Inside a tape drive, a tray with a cartridge must move 24 mm inward along y and only then 7 mm down, driven by a slider that moves 41.5 mm along y; this part guides both on the left side. With x measured leftward from the cartridge's middle plane, y toward the mouth and z up, the tray's two 4 mm pins end their way at y 346 and 379, z 66, the slider's two 4 mm pins end theirs at y 329 and 367, z 56, and the pins reach to x 60.8 and 62.1 respectively. The slider's outer face runs at x 57.1, the deck's top lies at z 38 with M3 threads at x 66, y 332 and 390, and the drive's cover leaves room to x 75 and z 94. The motor can press a slider pin with 87 N at either end of the stroke, where this part must stop it; 20,000 are needed a year.

Four pins in one plane can all be led by slots in one upright sheet. It is galvanised steel, 1.5 mm, punched in a progressive die so that the slots keep their places to each other, then tumbled to take off the burrs.

The wall stands 0.3 mm outside the slider. Its foot folds outward on to the deck, where the screws can be reached from above.

Each tray pin has an L-shaped slot, 4.3 mm wide, with a rounded corner. These slots run 1 mm past both ends of the tray's way, so they never stop it. The slider's straight slot does: its ends meet the pins exactly at the ends of the stroke. There 87 N on 4 x 1.5 mm gives 15 MPa.

The webs between the slots and to the edges are at least 3.4 mm wide, over twice the sheet's thickness, so punching does not distort them.

The model, in FreeCAD:

```python
"""Left guide. The L-shaped slots lead the tray in and then down; the straight one carries the slider and stops it.
Here x points right from the cartridge's middle plane, so the part lies at negative x."""

from math import radians, sin, sqrt
import FreeCAD as App
import Part
from FreeCAD import Vector

THIN, THICK = 1.0, 1.5  # steel sheet
M3_CLEAR = 3.4
DECK_Z = 38
CARTRIDGE = (109, 125, 24.5)
SIDE_PLAY = 0.3
DROP = 7
RAMP = 17.5
LOADER_REAR = 323
TRAY_X = CARTRIDGE[0] / 2 + SIDE_PLAY + THIN
SLIDER_X = TRAY_X + SIDE_PLAY + THIN
GUIDE_X = SLIDER_X + SIDE_PLAY
PIN, PIN_SLOT, TRAY_PINS, TRAY_PIN_Z, SLIDER_PINS, SLIDER_PIN_Z = 4, 4.3, (346, 379), 66, (329, 367), 56
GUIDE_SCREWS, GUIDE_SCREW_X = (332, 390), 66
CRANK = 21.5
SWING = 75
STROKE = 2 * CRANK * sin(radians(SWING))

s = -1

play, high = (PIN_SLOT - PIN) / 2, TRAY_PIN_Z + DROP
foot = s * (GUIDE_SCREW_X + 4.5)
bend = s * (GUIDE_X + 2 * THICK)


def outline(start, *steps):
    """Closed face. A step of one point is a line, a step of two is an arc through the first to the second."""
    edges, here = [], start
    for step in steps:
        if len(step) == 1:
            edges.append(Part.LineSegment(here, step[0]).toShape())
        else:
            edges.append(Part.Arc(here, step[0], step[1]).toShape())
        here = step[-1]
    edges.append(Part.LineSegment(here, start).toShape())
    return Part.Face(Part.Wire(edges))


def xz(x, z):
    return Vector(x, LOADER_REAR, z)


def yz(y, z):
    return Vector(-70, y, z)


# Folded sheet, with an inside radius equal to its thickness
diag = sqrt(0.5)
fold_z = DECK_Z + 2 * THICK
part = outline(
    xz(s * GUIDE_X, 79),
    [xz(s * GUIDE_X, fold_z)],
    [xz(bend - s * 2 * THICK * diag, fold_z - 2 * THICK * diag), xz(bend, DECK_Z)],
    [xz(foot, DECK_Z)],
    [xz(foot, DECK_Z + THICK)],
    [xz(bend, DECK_Z + THICK)],
    [xz(bend - s * THICK * diag, fold_z - THICK * diag), xz(s * (GUIDE_X + THICK), fold_z)],
    [xz(s * (GUIDE_X + THICK), 79)],
).extrude(Vector(0, 91, 0))

# Screw holes in the foot
for y in GUIDE_SCREWS:
    part = part.cut(Part.makeCylinder(M3_CLEAR / 2, THICK, Vector(s * GUIDE_SCREW_X, y, DECK_Z)))

# L-shaped tray slots, bent to a radius of 3 along the middle
half = PIN_SLOT / 2
inner, outer = 3 - half, 3 + half
low = TRAY_PIN_Z - 1
for y in TRAY_PINS:
    end = y + STROKE - RAMP + 1
    slot = outline(
        yz(y - half, low),
        [yz(y - half, high - 3)],
        [yz(y + 3 - outer * diag, high - 3 + outer * diag), yz(y + 3, high + half)],
        [yz(end, high + half)],
        [yz(end + half, high), yz(end, high - half)],
        [yz(y + 3, high - half)],
        [yz(y + 3 - inner * diag, high - 3 + inner * diag), yz(y + half, high - 3)],
        [yz(y + half, low)],
        [yz(y, low - half), yz(y - half, low)],
    ) if False else Part.Face(Part.Wire([
        Part.LineSegment(yz(y - half, low), yz(y - half, high - 3)).toShape(),
        Part.Arc(
            yz(y - half, high - 3),
            yz(y + 3 - outer * diag, high - 3 + outer * diag),
            yz(y + 3, high + half),
        ).toShape(),
        Part.LineSegment(yz(y + 3, high + half), yz(end, high + half)).toShape(),
        Part.Arc(yz(end, high + half), yz(end + half, high), yz(end, high - half)).toShape(),
        Part.LineSegment(yz(end, high - half), yz(y + 3, high - half)).toShape(),
        Part.Arc(
            yz(y + 3, high - half),
            yz(y + 3 - inner * diag, high - 3 + inner * diag),
            yz(y + half, high - 3),
        ).toShape(),
        Part.LineSegment(yz(y + half, high - 3), yz(y + half, low)).toShape(),
        Part.Arc(yz(y + half, low), yz(y, low - half), yz(y - half, low)).toShape(),
    ]))
    part = part.cut(slot.extrude(Vector(140, 0, 0)))

# Straight slider slot
start, stop = SLIDER_PINS[0] + play, SLIDER_PINS[1] + STROKE - play
slot = outline(
    yz(start, SLIDER_PIN_Z - half),
    [yz(stop, SLIDER_PIN_Z - half)],
    [yz(stop + half, SLIDER_PIN_Z), yz(stop, SLIDER_PIN_Z + half)],
    [yz(start, SLIDER_PIN_Z + half)],
    [yz(start - half, SLIDER_PIN_Z), yz(start - half * diag, SLIDER_PIN_Z - half * diag)],
) if False else Part.Face(Part.Wire([
    Part.LineSegment(yz(start, SLIDER_PIN_Z - half), yz(stop, SLIDER_PIN_Z - half)).toShape(),
    Part.Arc(
        yz(stop, SLIDER_PIN_Z - half), yz(stop + half, SLIDER_PIN_Z), yz(stop, SLIDER_PIN_Z + half)
    ).toShape(),
    Part.LineSegment(yz(stop, SLIDER_PIN_Z + half), yz(start, SLIDER_PIN_Z + half)).toShape(),
    Part.Arc(
        yz(start, SLIDER_PIN_Z + half), yz(start - half, SLIDER_PIN_Z), yz(start, SLIDER_PIN_Z - half)
    ).toShape(),
]))
part = part.cut(slot.extrude(Vector(140, 0, 0)))

result = part
Part.show(result)
```
